- Job: seal on a workpiece under a robot's gripper, hold it by vacuum and draw it upwards.
- Datum: the underside of the gripper nipple's hexagon, 17 mm across flats; sizes run down from it on one axis.
- Nipple: stem 8.5 mm in diameter from 0 to 13 mm, airtight in the cup; then a head that needs a space 15 mm across from 13 to 18 mm. It pushes in by hand, and air leaves through it.
- Work: oily sheet metal, glass, panels and cartons, sloping up to 15 degrees.
- Load: 85 N downwards at 60 kPa below atmosphere, half the theoretical holding force.
- Motion: at least 25 mm of lift with 42 N hanging still.
- Room: 65 mm below the datum, inside a 75 mm circle.
- No leak path may cross the sealing edge.
- 5 to 50 °C, indoors; 50,000 a year.

Twice 85 N at 60 kPa needs a 60 mm circle, so the lip is 62 mm across. Two crests at 20 mm pitch and an arched lip give 55 mm free and about 25 shut, a stroke of 30.

Oil calls for nitrile, at 60 Shore A. Flanks of 1.6 to 2.3 mm bend, while crests of 3.9 and 4.8 mm act as hoops against the outside air. The 8 mm bore grips the 8.5 mm stem, and a hub lengthens the roof to enclose the head.

The cup is transfer moulded on a one-piece core, so no seam crosses the sealing edge. The price is a 90 percent stretch at the waist as it strips off, which the first mould must prove.

Under the roof, twelve vents part the bead on which the upper fold rests, so air still escapes. Their floors follow the roof and thin it to about 3.2 mm, since our shop strips undercuts this deep only from thin-walled mouldings.

CAD program (FreeCAD, mm):

```python
"""Bellows cup. Heights run up from the sealing edge at z = 0; the brief's datum, under the nipple's hexagon, is at z = HEIGHT."""

import math
import FreeCAD as App
import Part
from FreeCAD import Vector

HEIGHT = 55
LIP_D = 62
WAIST_D = 29
BOSS_D = 21.5
BORE_D, BORE_LENGTH = 8, 13
RECESS_D, RECESS_DEPTH = 15, 5
LEAD_IN = 0.3  # chamfer at the mouths of bore and recess
FOLD_PITCH = 20
CREST_D, CREST_R = LIP_D, 3
VALLEY_R = 1.1
FLANK_SLOPE, LOWEST_FLANK_SLOPE = 26, 27.5
UPPER_WAIST_D, WAIST_R = 28.5, 2.8
LOWER_POCKET_R, UPPER_POCKET_R = 2.8, 1
INNER_SLOPE, UPPER_INNER_SLOPE = 29.5, 27.5  # steeper than outside, so that each flank thickens from its waist to its crest
ROOF_SLOPE = 20.5
BOSS_TAPER, BOSS_HEIGHT = 7, 5.5  # degrees from the axis, and height over the roof
BOSS_BLEND_R, BOSS_EDGE_R = 7, 0.5
HUB_D, HUB_TAPER, HUB_BLEND_R = 20, 20, 2
BEAD_D, BEAD_R = 40, 1.8
VENT_COUNT, VENT_LENGTH, VENT_WIDTH = 12, 13, 3
VENT_CIRCLE_D = 38
VENT_DEPTH, VENT_FLOOR_R = 0.8, 0.5  # depth at the outer end
RIM_HEIGHT = 1.6
SEAL_LAND = 0.7
LIP_HEIGHT = 9.8  # where its back meets the lowest flank
LIP_TOP_R, LIP_UNDER_R = 50, 50
LIP_DEPTH, LIP_ROOT_R = 7, 2.5
SEAM_WIDTH, SEAM_HEIGHT, SEAM_START = 0.3, 0.1, 2
GATE_X, GATE_LENGTH, GATE_WIDTH = 8, 3, 1.2
LOWER_CREST_Z = FOLD_PITCH
UPPER_WAIST_Z = LOWER_CREST_Z + FOLD_PITCH / 2
UPPER_CREST_Z = LOWER_CREST_Z + FOLD_PITCH
SHOULDER_Z = HEIGHT - BORE_LENGTH
HUB_Z = SHOULDER_Z - RECESS_DEPTH
ORIGIN, AXIS = Vector(0, 0, 0), Vector(0, 0, 1)


def at_height(start, angle, z):
    """Where a flank that leaves start at that angle reaches the height z."""
    return Vector(start.x + (z - start.z) / math.tan(math.radians(angle)), 0, z)


def at_diameter(start, angle, d):
    """Where a flank that leaves start at that angle reaches the diameter d."""
    return Vector(d / 2, 0, start.z + (d / 2 - start.x) * math.tan(math.radians(angle)))


def center_arc(x, z, radius, start, size):
    """Start, middle and end of an arc in the XZ plane."""
    angles = [math.radians(a) for a in (start, start + size / 2, start + size)]
    return [Vector(x + radius * math.cos(a), 0, z + radius * math.sin(a)) for a in angles]


def corner_arc(before, corner, after, radius):
    """Start, middle and end of the blend between two straight lines."""
    u = (before - corner).normalize()
    v = (after - corner).normalize()
    half = u.getAngle(v) / 2
    setback = radius / math.tan(half)
    middle = (u + v).normalize() * (radius / math.sin(half) - radius)
    return [corner + u * setback, corner + middle, corner + v * setback]


def lip_arcs(edge, root, lip_radius, flank_end, radius):
    """The lip's arc from its edge towards its root, and the blend from there into the straight flank."""
    chord = edge - root
    up = Vector(-chord.z, 0, chord.x).normalize()
    centre = (root + edge) * 0.5 - up * math.sqrt(lip_radius**2 - (chord.Length / 2) ** 2)
    # The blend's centre lies radius away from both the flank and the arc
    along = (flank_end - root).normalize()
    across = Vector(along.z, 0, -along.x)
    start = root + across * radius - centre
    reach = lip_radius + radius
    rise = start.dot(along)
    travel = math.sqrt(rise**2 - start.dot(start) + reach**2) - rise
    blend_centre = centre + start + along * travel
    lip_end = centre + (blend_centre - centre) * (lip_radius / reach)
    flank_start = blend_centre - across * radius
    lip_middle = centre + (edge + lip_end - centre * 2).normalize() * lip_radius
    blend_middle = blend_centre + (lip_end + flank_start - blend_centre * 2).normalize() * radius
    return [edge, lip_middle, lip_end], [lip_end, blend_middle, flank_start]


def outline(*pieces):
    """Face within a closed row of corners (one point) and arcs (three points), joined by straight lines."""
    edges = []
    end = pieces[-1][-1]
    for piece in pieces:
        if not end.isEqual(piece[0], 1e-6):
            edges.append(Part.makeLine(end, piece[0]))
        if len(piece) == 3:
            edges.append(Part.Arc(*piece).toShape())
        end = piece[-1]
    return Part.Face(Part.Wire(edges))


def slot(x, z, length, width, height):
    """Upright slot-shaped solid, its length along x."""
    r = width / 2
    reach = length / 2 - r
    right = [Vector(x + reach, -r, z), Vector(x + length / 2, 0, z), Vector(x + reach, r, z)]
    left = [Vector(x - reach, r, z), Vector(x - length / 2, 0, z), Vector(x - reach, -r, z)]
    return outline(right, left).extrude(Vector(0, 0, height))


def outer_section():
    """Half section of the outside: rim, lip, two folds, roof and boss."""
    nose = CREST_D / 2 - CREST_R
    lower_crest = center_arc(nose, LOWER_CREST_Z, CREST_R, LOWEST_FLANK_SLOPE - 90, 180 - LOWEST_FLANK_SLOPE - FLANK_SLOPE)
    upper_crest = center_arc(nose, UPPER_CREST_Z, CREST_R, FLANK_SLOPE - 90, 180 - FLANK_SLOPE - ROOF_SLOPE)
    lower_valley = at_height(lower_crest[0], LOWEST_FLANK_SLOPE, LIP_HEIGHT)
    upper_valley = at_height(upper_crest[0], FLANK_SLOPE, UPPER_WAIST_Z)
    boss_edge = Vector(BOSS_D / 2, 0, HEIGHT)
    boss_foot = at_height(boss_edge, 90 + BOSS_TAPER, HEIGHT - BOSS_HEIGHT)
    rim = Vector(LIP_D / 2, 0, RIM_HEIGHT)
    top = Vector(0, 0, HEIGHT)
    lip, valley = lip_arcs(rim, lower_valley, LIP_TOP_R, lower_crest[0], VALLEY_R)
    return outline(
        [ORIGIN],
        [Vector(LIP_D / 2, 0, 0)],
        lip,
        valley,
        lower_crest,
        corner_arc(lower_crest[2], upper_valley, upper_crest[0], VALLEY_R),
        upper_crest,
        corner_arc(upper_crest[2], boss_foot, boss_edge, BOSS_BLEND_R),
        corner_arc(boss_foot, boss_edge, top, BOSS_EDGE_R),
        [top],
    )


def inner_section():
    """Half section of the air's way: mouth, both folds, the room under the roof, recess and bore."""
    upper_waist = center_arc(UPPER_WAIST_D / 2 + WAIST_R, UPPER_WAIST_Z, WAIST_R, 90 + UPPER_INNER_SLOPE, 180 - UPPER_INNER_SLOPE - INNER_SLOPE)
    upper_pocket = at_height(upper_waist[0], UPPER_INNER_SLOPE, UPPER_CREST_Z)
    lower_pocket = at_height(upper_waist[2], -INNER_SLOPE, LOWER_CREST_Z)
    lower_waist = at_diameter(lower_pocket, INNER_SLOPE, WAIST_D)
    lip_root = Vector(WAIST_D / 2, 0, LIP_DEPTH)
    hub_end = Vector(HUB_D / 2, 0, HUB_Z)
    hub_root = at_height(hub_end, 90 - HUB_TAPER, UPPER_CREST_Z)
    seal = Vector(LIP_D / 2 - SEAL_LAND, 0, 0)
    lip, root = lip_arcs(seal, lip_root, LIP_UNDER_R, lower_waist, LIP_ROOT_R)
    recess, bore = RECESS_D / 2, BORE_D / 2
    return outline(
        # Lip and folds
        [ORIGIN],
        lip,
        root,
        corner_arc(lip_root, lower_waist, lower_pocket, WAIST_R),
        corner_arc(lower_waist, lower_pocket, upper_waist[2], LOWER_POCKET_R),
        upper_waist[::-1],
        corner_arc(upper_waist[0], upper_pocket, hub_root, UPPER_POCKET_R),
        # Support bead
        center_arc(BEAD_D / 2, UPPER_CREST_Z, BEAD_R, 0, -180),
        corner_arc(upper_pocket, hub_root, hub_end, HUB_BLEND_R),
        [hub_end],
        # Recess and bore, with their lead-ins
        [Vector(recess + LEAD_IN, 0, HUB_Z)],
        [Vector(recess, 0, HUB_Z + LEAD_IN)],
        [Vector(recess, 0, SHOULDER_Z)],
        [Vector(bore, 0, SHOULDER_Z)],
        [Vector(bore, 0, HEIGHT - LEAD_IN)],
        [Vector(bore + LEAD_IN + SEAM_HEIGHT, 0, HEIGHT + SEAM_HEIGHT)],
        [Vector(0, 0, HEIGHT + SEAM_HEIGHT)],
    )


def vent_room():
    """One vent on the +x side, from under the bead up to a floor that runs parallel to the roof."""
    floor = App.Placement(
        Vector((VENT_CIRCLE_D + VENT_LENGTH) / 2, 0, UPPER_CREST_Z + VENT_DEPTH),
        App.Rotation(Vector(0, 1, 0), ROOF_SLOPE),
    )
    above = Part.makeBox(3 * VENT_LENGTH, 2 * VENT_WIDTH, HEIGHT - UPPER_CREST_Z, Vector(-2 * VENT_LENGTH, -VENT_WIDTH, 0))
    room = slot(VENT_CIRCLE_D / 2, UPPER_CREST_Z - BEAD_R - 0.1, VENT_LENGTH, VENT_WIDTH, HEIGHT - UPPER_CREST_Z)
    room = room.cut(above.transformed(floor.toMatrix()))
    top = max(room.Faces, key=lambda f: f.CenterOfMass.z)
    return room.makeFillet(VENT_FLOOR_R, top.Edges)


outside, inside, vent = outer_section(), inner_section(), vent_room()

# Body
body = outside.revolve(ORIGIN, AXIS, 360)

# Mould seam
seam = outside.makeOffset2D(SEAM_HEIGHT)
seam = seam.translated(Vector(0, -SEAM_WIDTH / 2, 0)).extrude(Vector(0, SEAM_WIDTH, 0))
seam = seam.common(Part.makeBox(LIP_D, 2 * SEAM_WIDTH, HEIGHT, Vector(0, -SEAM_WIDTH, SEAM_START)))
seam = seam.fuse(seam.mirror(ORIGIN, Vector(1, 0, 0))).removeSplitter()
cup = body.fuse(seam).removeSplitter()

# Gate mark
gate = slot(GATE_X, HEIGHT, GATE_LENGTH, GATE_WIDTH, SEAM_HEIGHT)
cup = cup.fuse(gate).removeSplitter()

# Air's way
cup = cup.cut(inside.revolve(ORIGIN, AXIS, 360))

# Vents
vents = [vent.rotated(ORIGIN, AXIS, (i + 0.5) * 360 / VENT_COUNT) for i in range(VENT_COUNT)]
cup = cup.cut(vents).removeSplitter()

result = cup
Part.show(result)
```
